Please design the piece that ties a hub motor to the floor plate of a floor-cleaning robot. Two per robot, 600 a year.

Datum: x outward from the robot's middle, y from the axle, z up from the floor. The floor plate is 4 mm steel with its top at z = 110. The wheel's opening in it begins at x = 198 and runs from y = -90 to 90. Inboard of it the plate is free from x = 167. Above the plate a mudguard stands at x = 211.

The axle lies at z = 85.75. It is 16 mm in diameter with two flats 14 mm apart, and its shoulder bears at x = 209. Its thread begins 5 mm inboard of that and takes an M16 nut. The motor is fitted from below, with its cable attached.

The tyre's middle is at x = 245. Allow 430 N upward there, and 16 N m about the axle. The place gets wet.

The wheel hangs outboard of the plate and pushes up, so the piece is an angle: a foot on top of the plate and a leg down through the opening. It is 5 mm mild steel, cut, bent and powder coated; 5 mm also fills the space between the axle's shoulder and its thread.

The leg's outer face is at x = 209. Its slot is 14.2 mm wide and open at the bottom, so the flats take the motor's torque and the axle goes in from below with its cable on. Powder coat is 0.06 to 0.12 mm thick on each face and could close the slot to 13.96 mm, too tight for the flats; under the nut it would creep and let the nut loosen. So the slot and the faces under the axle's shoulder and nut are masked before coating, and the bare steel is greased against the wet once the nut is tight.

Two M8 screws hold the foot at x = 183, 90 mm apart. The load tries to lift the foot, so the screw line is the weakest section: 430 × (245 - 183) = 26,700 N mm over (120 - 18) × 5²/6 = 425 mm³ gives 63 MPa. The width of 120 mm keeps this well under the steel's 235 MPa. The 16 N m adds under 180 N to each screw.

The model, in build123d:

```python
"""Wheel bracket. A drop-out whose slot takes the flats of the hub motor's axle."""

from build123d import *

X = Vector(1, 0, 0)
Z = Vector(0, 0, 1)
FOOT = (Align.CENTER, Align.CENTER, Align.MIN)
CLEAR = {3: 3.4, 4: 4.5, 5: 5.5, 6: 6.6, 8: 9}  # ISO 273 medium
CHASSIS_Z = 110
WHEEL_D = 171.5
AXLE_Z, AXLE_D, AXLE_FLATS = WHEEL_D / 2, 16, 14
BRACKET_X, BRACKET_T, BRACKET_BOLTS = 209, 5, [(183, -45), (183, 45)]  # y from the axle


def at(point, up=Z, across=None):
    """A place whose z axis points along up."""
    return Location(Plane(point, x_dir=across, z_dir=up))


def outline(points, radius=0):
    """A face through corners (u, v) or (u, v, radius)."""
    face = Face(Wire.make_polygon([p[:2] for p in points]))
    for p in points:
        if r := p[2] if len(p) > 2 else radius:
            face = face.fillet_2d(r, [face.vertices().sort_by_distance((*p[:2], 0))[0]])
    return face if face.normal_at().Z > 0 else -face


def prism(plane, shape, start, end):
    """The flat shape, drawn on plane, from one height above it to another."""
    return Solid.extrude((plane.offset(start) * shape).face(), plane.z_dir * (end - start))


def holes(d, points, along, depth):
    """Holes from these points, along a direction."""
    with Locations(*[at(p, along) for p in points]):
        Cylinder(d / 2, depth, align=FOOT, mode=Mode.SUBTRACT)


def rounded(centre, size, radius):
    w, h = size[0] / 2, size[1] / 2
    return outline([(centre[0] + u * w, centre[1] + v * h) for u, v in ((-1, -1), (1, -1), (1, 1), (-1, 1))], radius)


def disc(centre, d):
    return Face(Wire.make_circle(d / 2, Plane((*centre, 0))))


def fold(edge, outward, toward, width, t, angle=90):
    """A bend of inner radius t from the middle of an edge on the sheet's inner face. Gives the plane of the leg's inner face, y along the leg."""
    edge, outward, toward = Vector(edge), Vector(outward), Vector(toward)
    along = outward.cross(toward)
    axis = Axis(edge + toward * t, along)
    add(Solid.revolve(Face(Wire.make_polygon([edge + along * (u * width / 2) - toward * (v * t) for u, v in ((-1, 0), (1, 0), (1, 1), (-1, 1))])), angle, axis))
    normal = toward.rotate(Axis((0, 0, 0), along), angle)
    return Plane(axis.position - normal * t, x_dir=along, z_dir=normal)


t, half = BRACKET_T, AXLE_FLATS / 2 + 0.1
heel = BRACKET_X - 2 * t
with BuildPart() as p:
    add(prism(Plane.XY, outline([(heel, -60, 0), (heel, 60, 0), (171, 60, 5), (171, -60, 5)]), CHASSIS_Z, CHASSIS_Z + t))
    fold((heel, 0, CHASSIS_Z), X, -Z, 120, t)
    add(prism(Plane.YZ, outline([(-60, CHASSIS_Z - t, 0), (-60, 62, 10), (60, 62, 10), (60, CHASSIS_Z - t, 0)]), BRACKET_X - t, BRACKET_X))
    drop_out = (disc((0, AXLE_Z), AXLE_D) + rounded((0, AXLE_Z - 20), (20, 40), 0)) & rounded((0, AXLE_Z), (2 * half, 80), 0)
    add(prism(Plane.YZ, drop_out, BRACKET_X - t, BRACKET_X), mode=Mode.SUBTRACT)
    holes(CLEAR[8], [(x, y, CHASSIS_Z) for x, y in BRACKET_BOLTS], Z, t)

result = p.part
```
